This is the right-hand crank of an exercise bike, 170 mm from axle to pedal. Datum: the axle's centre line, with z outwards and z = 0 a plane 14 mm outside the bike's body.

The axle end is a square taper, 2 degrees a side, 15 mm across flats at z = 14. The square stops at z = 12 and an M10 x 1.25 thread runs on to z = 24. The nut has a 21.8 mm flange and seats at z = 14. A dust cap for a 26 mm bore closes the end at z = 24.

The pedal has a right-handed 9/16 inch x 20 thread, 13 mm long, and carries 1,800 N at 76 mm outside its seat. A trim disc with a 41 mm centre hole seats at z = 0 on three M3 screws at 29 mm radius, 60, 180 and 300 degrees from the arm.

Sweat; 3,000 a year.

The pedal load twists the arm as well as bending it, so I forge it in C45, then mill, broach and tap it, and chrome it against sweat.

The arm is about 17 mm thick and narrows to some 28 mm near mid-length. A flute in its outer face leaves 14 mm there. At 80 mm from the axle, bending is 1,800 x 0.09 = 162 N m, or 73 MPa. Twist is about 150 N m, or 114 MPa. Together they make some 210 MPa at most, and C45 yields above 300.

The boss runs from z = -8 to 24, which gives the taper 20 mm of grip. The axle's square ends 2 mm short of the nut's seat, so the nut can draw the crank tight. A 26 mm recess takes nut and cap. The pedal's seat is spot-faced at z = 16, leaving 16 mm of thread. A 74 mm flange carries the disc's blind M3 holes. The forged sides have over 6 degrees of draft.

CAD program (FreeCAD, mm):

```python
"""Right crank."""

import math

import FreeCAD as App
import Part
from FreeCAD import Vector

Z = Vector(0, 0, 1)
CRANK = 170
CRANK_Y = 86
CRANK_T = 16
AXLE_SEAT = 14
CRANK_BOSS = 8
AXLE_SQUARE = 15
TAPER = 2
PEDAL_THREAD = 14.29
DISC_SCREW_R = 29


def both(half):
    """The corners of a symmetric outline from those at +y."""
    return [*half, *((x, -y, *rest) for x, y, *rest in half[::-1] if y)]


def turned(profile):
    """A solid of revolution about z from corners (radius, z) or (radius, z, rounding)."""
    points = [Vector(c[0], 0, c[1]) for c in profile]
    edges, ends = [], []
    for k, (p, (_, _, *radius)) in enumerate(zip(points, profile)):
        if radius:
            r = radius[0]
            a = (points[k - 1] - p).normalize()
            b = (points[(k + 1) % len(points)] - p).normalize()
            half = a.getAngle(b) / 2
            start = p + a * (r / math.tan(half))
            middle = p + (a + b).normalize() * (r / math.sin(half) - r)
            end = p + b * (r / math.tan(half))
            edges.append([Part.Arc(start, middle, end).toShape()])
            ends.append((start, end))
        else:
            edges.append([])
            ends.append((p, p))
    outline = []
    for k, rounding in enumerate(edges):
        outline += [Part.LineSegment(ends[k - 1][1], ends[k][0]).toShape(), *rounding]
    return Part.Face(Part.Wire(outline)).revolve(Vector(0, 0, 0), Z, 360)


def blended(points, sizes):
    """Control points of a polygon whose corners are rounded from so far before each."""
    out = []
    for k, (p, size) in enumerate(zip(points, sizes)):
        ends = [
            p + (points[j] - p) * min(size / (points[j] - p).Length, 0.98 * size / (size + sizes[j]))
            for j in (k - 1, (k + 1) % len(points))
            if size
        ]
        out += [ends[0], p, ends[1]] if size else [p]
    return out


def spans(sizes):
    """Which control points make each rounding, and the straight run after it."""
    out, k = [], 0
    for size in sizes:
        out += [(k, k + 1, k + 2), (k + 2, k + 3)] if size else [(k, k + 1)]
        k = out[-1][-1]
    return out


def between(rows, t):
    """The row of control points at t (0 to 1) along a straight run or a rounding."""
    while len(rows) > 1:
        rows = [[p + (q - p) * t for p, q in zip(a, b)] for a, b in zip(rows, rows[1:])]
    return rows[0]


def ring(row, corners):
    """The closed wire of a row of control points."""
    edges = []
    for span in spans(corners):
        curve = Part.BezierCurve()
        curve.setPoles([row[i % len(row)] for i in span])
        edges.append(curve.toShape())
    return Part.Wire(edges)


def shrunk(plan, inset, z):
    """The corners of a plan, moved in by inset, at height z."""
    flat = [Vector(c[0], c[1], 0) for c in plan]
    turn = math.copysign(1, sum(flat[k - 1].cross(p).z for k, p in enumerate(flat)))
    normals = [Z.cross(p - flat[k - 1]).normalize() * turn for k, p in enumerate(flat)]
    return [
        p + (a + b) * (inset / (1 + a.dot(b))) + Z * z
        for p, a, b in zip(flat, normals, normals[1:] + normals[:1])
    ]


def stack(plan, levels, edges=()):
    """A loft over one plan of corners (x, y, rounding), at levels (inset, z), flat at both ends.
    edges: the rounding of each inner level."""
    corners = [c[2] for c in plan]
    edges = [0, *edges, 0]
    rows = [blended(shrunk(plan, *level), corners) for level in levels]
    net = list(zip(*(blended(column, edges) for column in zip(*rows))))
    steps = 8 if any(edges) else 1  # sections in each run between levels
    sections = [net[0]]
    for run in spans(edges)[:-1]:
        sections += [between([net[j] for j in run], k / steps) for k in range(1, steps + 1)]
    return Part.makeLoft([ring(row, corners) for row in sections], True, not any(edges), False, 8)


def flat_at(y):
    """From the axis to a flat of the taper."""
    return AXLE_SQUARE / 2 + (CRANK_Y + AXLE_SEAT - y) * math.tan(math.radians(TAPER))


CRANK_HUB, CRANK_RECESS, CRANK_SPOT = 24, 26, 22

crank = turned(
    [
        (0, -CRANK_BOSS),
        (16, -CRANK_BOSS, 2),
        (17, 0, 2),
        (37, 0),
        (36, 8, 3),
        (22, 9, 3),
        (19.5, CRANK_HUB, 2.5),
        (0, CRANK_HUB),
    ]
)
arm = stack(
    both([(0, 19.5, 0), (80, 13, 60), (CRANK + 16.5, 17, 16)]),
    [(0, 0), (2, CRANK_T + 1), (7, CRANK_T + 1.1)],
    [4],
)
flute = stack(
    both([(30, 11, 6), (85, 6.5, 40), (CRANK - 22, 8, 6)]),
    [(0, CRANK_T + 2), (4, CRANK_T - 2)],
)
crank = crank.fuse(arm).removeSplitter().cut(flute)

# the nut draws it up the axle's taper
wide = flat_at(CRANK_Y - CRANK_BOSS)
narrow = flat_at(CRANK_Y + CRANK_HUB)
square = Part.makeWedge(
    -wide, -CRANK_BOSS, -wide, -narrow, -narrow, wide, CRANK_HUB, wide, narrow, narrow
)
crank = crank.cut(square.rotated(Vector(0, 0, 0), Vector(1, 0, 0), 90))
crank = crank.cut(Part.makeCylinder(CRANK_RECESS / 2, CRANK_HUB, Vector(0, 0, AXLE_SEAT)))
crank = crank.cut(Part.makeCylinder(CRANK_SPOT / 2, 5, Vector(CRANK, 0, CRANK_T)))
crank = crank.cut(Part.makeCylinder(PEDAL_THREAD / 2, CRANK_T, Vector(CRANK, 0, 0)))

# The drill's cone lies beyond the depth; a thread stops three pitches short of it.
d, depth, pitch = 3, 6, 0.5
core = d - pitch
drill = turned(
    [
        (0, 0),
        (d / 2, 0),
        (d / 2, depth - 3 * pitch),
        (core / 2, depth - 3 * pitch),
        (core / 2, depth),
        (0, depth + 0.3 * core),
    ]
).translated(Vector(DISC_SCREW_R, 0, 0))
for angle in (60, 180, 300):
    crank = crank.cut(drill.rotated(Vector(0, 0, 0), Z, angle))

result = crank
Part.show(result)
```
